This part joins a five-axis head to the foot of a router's ram, and holds the reducer that turns the head about the vertical. 40 a year.

Datum: the turning axis at the ram's underside; y to the rear.
- Ram: M10 threads at x = ±92, y = -62, 85 and 230; 8 mm dowels at (-92, 10) and (92, 160). A window, x = ±70, y = -70 to 170, opens into it.
- Reducer, put in from below: pilot 115 mm, flange 147 mm, seat 16 mm below the datum, twelve M5 screws on 132 mm, a 4 mm clocking pin at y = 66.
- Motor stand, on top in the window: M6 screws at x = ±45, y = 92 and 132.
- The arm turns 38 mm below the datum.
- Loads: 455 N m about the axis, 305 N m of bending, a head of about 55 kg.
- The ram lifts it, so weight counts.

Weight at the end of a ram and several accurate seats point to aluminium: 6061-T6, milled from plate, drilled in a jig and powder-coated, with the mating faces, bores and threads masked.

It is 220 x 334 x 35 mm, which leaves 3 mm to the turning arm. From below, a 150 mm recess, 19 mm deep, lets the reducer's flange in. The remaining 16 mm carries the 115 mm pilot bore and the twelve M5 threads. At about 8 kN each, the screws hold 12 x 8000 x 0.15 x 0.066 = 950 N m by friction, twice the peak.

Six M10 screws go up into the ram, spread over 292 mm against bending. Their heads are sunk 12 mm, so nothing sticks out above the arm. Two blind 8 mm dowel holes locate the plate. Turned half round, it would still go onto the dowels, but the four outer screws would miss their threads by 2 mm, so it can't be bolted up the wrong way round. The clocking pin's hole is blind too, 7 mm deep. Blind M6 threads on top take the motor stand.

CAD program (FreeCAD, mm):

```python
"""Head plate."""

import math
import FreeCAD as App
import Part
from FreeCAD import Vector

UP = Vector(0, 0, 1)
DOWN = Vector(0, 0, -1)
BACK = Vector(0, 1, 0)


def span(size, middle=0):
    return middle - size / 2, middle + size / 2


def grid(xs, ys, zs):
    """All points with these coordinates; each is one number or several."""
    xs, ys, zs = (v if isinstance(v, (list, tuple)) else [v] for v in (xs, ys, zs))
    return [Vector(x, y, z) for x in xs for y in ys for z in zs]


def circle_of(d, angles, z=0):
    return [Vector(d / 2 * math.cos(math.radians(a)), d / 2 * math.sin(math.radians(a)), z) for a in angles]


def frame(origin, x, z):
    return App.Placement(origin, App.Rotation(x, z.cross(x), z, "ZXY"))


PITCH = {3: 0.5, 4: 0.7, 5: 0.8, 6: 1, 8: 1.25, 10: 1.5, 12: 1.75, 16: 2}
TAP_DRILL = {3: 2.5, 4: 3.3, 5: 4.2, 6: 5, 8: 6.8, 10: 8.5, 12: 10.2, 16: 14}
CLEAR = {3: 3.4, 4: 4.5, 5: 5.5, 6: 6.6, 8: 9, 10: 11, 12: 13.5, 16: 17.5}
SINK = {4: 8, 5: 10, 6: 11, 8: 15, 10: 17.5}
TWELVE = range(15, 360, 30)
LEAD_IN = 0.5
PIN_D = 8
PIN_L = 28
PEG_D = 4
PEG_L = 14
REAM_STOCK = 0.3
C_CENTRES = 111.8
RAM = App.Placement(Vector(0, 0, 1633), App.Rotation())
WAVE_OD = 147
WAVE_CIRCLE = 132
WAVE_BODY = 115
WAVE_OUT_Z = 25
WAVE_PILOT = 3
FLANGE_PEG = Vector(WAVE_CIRCLE / 2, 0, 0)
HEAD_PLATE, HEAD_PLATE_Y, HEAD_BOLTS, HEAD_SINK = (220, 35), (-84, 250), grid(span(184), (-62, 85, 230), 0), 12
HEAD_DOWELS = [Vector(-92, 10, 0), Vector(92, 160, 0)]
PIVOT = App.Placement(Vector(0, 0, 1325), App.Rotation())
ARM_TOP = 270
C_DRIVE = frame(Vector(0, 0, PIVOT.Base.z + ARM_TOP - WAVE_PILOT + WAVE_OUT_Z), BACK, DOWN)  # x points to the motor
C_STAND_BOLTS = grid(span(90), span(40), 0)


def shifted(points, way, by):
    return [p + way * by for p in points]


def block(x, y, z):
    return Part.makeBox(x[1] - x[0], y[1] - y[0], z[1] - z[0], Vector(x[0], y[0], z[0]))


def drill(shape, points, way, d, depth):
    return shape.cut([Part.makeCylinder(d / 2, depth, p, way) for p in points])


def blind_tap(shape, points, way, m, depth):
    shape = drill(shape, points, way, m, depth)
    return drill(shape, points, way, TAP_DRILL[m], depth + 3 * PITCH[m])


def blind_ream(shape, points, way, d, depth):
    shape = drill(shape, points, way, d, depth)
    return drill(shape, points, way, d - REAM_STOCK, depth + 2)


def counterbore(shape, points, way, m, depth, sink):
    shape = drill(shape, points, way, CLEAR[m], depth)
    return drill(shape, points, way, SINK[m], sink)


def seat(shape, point, way, d, depth):
    """A bore with a lead-in."""
    shape = drill(shape, [point], way, d, depth)
    return shape.cut(Part.makeCone(d / 2 + LEAD_IN, d / 2, LEAD_IN, point, way))


(wide, thick), flange = HEAD_PLATE, C_DRIVE.Base.z - RAM.Base.z
plate = block(span(wide), HEAD_PLATE_Y, (-thick, 0))
plate = drill(plate, [Vector(0, 0, -thick)], UP, WAVE_OD + 3, thick + flange)
plate = seat(plate, Vector(0, 0, flange), UP, WAVE_BODY, -flange)
plate = drill(plate, circle_of(WAVE_CIRCLE, TWELVE, flange), UP, 5, -flange)
plate = counterbore(plate, shifted(HEAD_BOLTS, DOWN, thick), UP, 10, thick, HEAD_SINK)
plate = blind_tap(plate, shifted(C_STAND_BOLTS, BACK, C_CENTRES), DOWN, 6, 16)
plate = blind_ream(plate, HEAD_DOWELS, DOWN, PIN_D, PIN_L / 2)
plate = blind_ream(plate, [(RAM.inverse() * C_DRIVE).multVec(FLANGE_PEG)], UP, PEG_D, PEG_L / 2)

result = plate
Part.show(result)
```
